An excavator-like arm turns under the foot of a mast. This part joins the mast to the fixed inner ring of the slewing bearing and carries the motor that turns the outer one.

From the slewing axis:
- Above: a flat foot, 438 mm in x and 550 mm in y, with a 300 mm opening on the axis, in which the heads of the ring's screws stand, and M16 tapped holes at x = -120, 0 and 120, y = ±245.
- Below: the inner ring, 330 mm outside and 200 mm bore, with eight M16 tapped holes on a 260 mm circle, the first at 22.5 degrees.
- Hoses pass through the ring's bore.
- The pinion's axis is at x = 295. The motor stands on top, with an 80 mm spigot and four M10 screws at ±50 mm.
- A gear guard is welded below: outer radius 217 mm round the ring, 105 mm round the pinion.
- Tilting moment 29 kN m; slewing torque 3.4 kN m.
- Two a year.

Gear mesh depends on the distance between ring and pinion, so one plate locates both. Its outline and all holes but the motor's four M10 threads are laser cut from 25 mm S355. The guard is welded on next, and only then are the seats milled, because welding would pull them out of true.

- **Ring seat:** a recess of 330.06 mm, 3 mm deep, centres the ring with 0.06 mm of play. The bolts then only clamp. Each is pulled by about 4 x 29 / (8 x 0.26) = 56 kN, which calls for preloaded 10.9 screws.
- **Motor seat:** an 80 mm bore at x = 295, finished in the same setting. The four M10 threads round it are drilled 8.5 mm and tapped there too, as so small a hole can't be laser cut cleanly in 25 mm plate.
- **Hose way:** a 200 mm hole, equal to the ring's bore.
- **Outline:** 550 mm wide to take the foot's six bolts, outside the guard. It tapers to a nose at x = 409 and overlaps the guard by about 10 mm, which leaves room for its weld.

CAD program (build123d, mm):

```python
"""Slew plate."""

import math
from build123d import *

def grid(xs, ys):
    return [(x, y) for x in xs for y in ys]


def pair(half, middle=0):
    return (middle - half, middle + half)


def polar(radius, angle, centre=(0, 0)):
    return (centre[0] + radius * math.cos(math.radians(angle)), centre[1] + radius * math.sin(math.radians(angle)))


def bolt_circle(diameter, count, first=0):
    return [polar(diameter / 2, first + 360 * k / count) for k in range(count)]


Z = Vector(0, 0, 1)
UP = (Align.CENTER, Align.CENTER, Align.MIN)
CLEAR = {3: 3.4, 6: 6.6, 8: 9, 10: 11, 12: 13.5, 16: 17.5, 20: 22}
FOOT_PLATE = (438, 550)
FOOT_BOLTS = grid((-120, 0, 120), pair(245))
SLEW_PLATE_T, SLEW_BORE, SLEW_PILOT, PILOT_PLAY = 25, 200, 3, 0.06  # the ring sits in a recess that is milled after welding, in one setting with the motor's seat
SLEW_RACE_D = 330
SLEW_INNER_BOLTS = bolt_circle(260, 8, 22.5)
MODULE = 5
RING_TEETH = 82
PINION_TEETH = 36
PINION_X = MODULE * (RING_TEETH + PINION_TEETH) / 2
SLEW_SPIGOT_D, SLEW_MOTOR_BOLTS = 80, grid(pair(50), pair(50))
GUARD_RADII = (214, 102)


def outline(points):
    """A polygon through (x, y) or (x, y, corner radius), anticlockwise."""
    with BuildSketch() as sketch:
        Polygon(*[p[:2] for p in points], align=None)
        for x, y, radius in (p for p in points if len(p) > 2 and p[2]):
            fillet(sketch.vertices().sort_by_distance((x, y, 0))[0], radius)
    return sketch.sketch


def plate(shape, thickness, holes=(), windows=()):
    """A profiled plate about its middle plane. shape and windows: corner lists or sketches; holes: (diameter, centres)."""
    rim, *openings = (outline(s) if isinstance(s, list) else s for s in (shape, *windows))
    with BuildPart() as part:
        with BuildSketch(Plane.XY.offset(-thickness / 2)):
            add(rim)
            for opening in openings:
                add(opening, mode=Mode.SUBTRACT)
            for diameter, centres in holes:
                with Locations(*centres):
                    Circle(diameter / 2, mode=Mode.SUBTRACT)
        extrude(amount=thickness, dir=Z)
    return part.part


def drill(diameter, points, along, depth):
    """Holes in the part being built, from points on a face."""
    with Locations(*[Plane(origin=p, z_dir=along) for p in points]):
        Cylinder(diameter / 2, depth, align=UP, mode=Mode.SUBTRACT)


def slew_plate_blank():
    y, nose = FOOT_PLATE[1] / 2, PINION_X + GUARD_RADII[1] + 12
    shape = [(-228, -y, 30), (170, -y, 60), (nose, -85, 50), (nose, 85, 50), (170, y, 60), (-228, y, 30)]
    holes = [(SLEW_BORE, [(0, 0)]), (CLEAR[16], SLEW_INNER_BOLTS + FOOT_BOLTS), (SLEW_SPIGOT_D, [(PINION_X, 0)]), (10, [(PINION_X + x, y) for x, y in SLEW_MOTOR_BOLTS])]
    return plate(shape, SLEW_PLATE_T, holes)


blank = slew_plate_blank()
diameter = SLEW_RACE_D
face = -SLEW_PLATE_T / 2

with BuildPart() as part:
    add(blank)
    drill(diameter + PILOT_PLAY, [(0, 0, face)], -Z * math.copysign(1, face), SLEW_PILOT)

result = part.part
```
